Under a drone's body, M4 bolts join its lower plate to the brackets that carry the landing gear. A thin plastic shell floor lies between them and must not be clamped. This spacer carries the bolt's force past the floor.

Heights are from the floor's outer face, upward:
- bracket's top face at -0.3 mm;
- shell floor from 0 to 2 mm, with a 10.2 mm hole;
- lower plate from 10.5 to 12 mm, with a 6.5 mm hole;
- above the plate, a round post with a 6.3 mm bore on the same bolt.

The spacer must keep the floor from lifting, yet let it grow sideways by 0.6 mm. During assembly it also has to line up plate and post before the bolt goes in. The bolt pulls with about 3 kN. Water that gets into the body should be able to leave here. 8,000 a year.

All its faces are round and on one axis, so it is turned from 6061 bar, with the spigot outward, and parted off at the other end.

A 9 mm pilot passes through the floor's 10.2 mm hole, which leaves the 0.6 mm all round. From bracket to shoulder the pilot is 2.3 mm long against a 2 mm floor. The 12 mm shoulder therefore holds the floor down with 0.3 mm of play and never clamps it. The same play lets water out.

The pilot is the smallest section under load: 3,000 N over 49 mm² net of the 4.3 mm bore is about 61 MPa, far below the alloy's yield.

On top, a 6.1 mm spigot 8 mm long goes through the plate and 6.5 mm into the post. It locates both while the stack is still loose. Its tip is tapered over the last millimetre to find the holes.

CAD program (OpenSCAD, mm):

```openscad
// Hanger spacer. Carries the bolt's load past the shell's floor, and keeps that down with its shoulder. Its play drains and vents the body

$fn = 96;

skin = 2;
shell_floor = -31;
plate_t = 1.5;
plate_gap = 38;
spacer_d = 12;
spacer_pilot = 9;
shell_play = 0.3;
spacer_bore = 4.3;
spigot_d = 6.1;
spigot_l = 8;

spacer_l = -plate_gap / 2 - plate_t - shell_floor;
spacer_top = spacer_l + spigot_l;

// (radius, length) points
spacer_outside = [
    [spacer_pilot / 2, -shell_play],
    [spacer_pilot / 2, skin],
    [spacer_d / 2, skin],
    [spacer_d / 2, spacer_l],
    [spigot_d / 2, spacer_l],
    [spigot_d / 2, spacer_top - 1],
    [spigot_d / 2 - 0.5, spacer_top]
];
spacer_inside = [
    [spacer_bore / 2, spacer_top],
    [spacer_bore / 2, -shell_play]
];

rotate_extrude()
    polygon(concat(spacer_outside, spacer_inside));
```
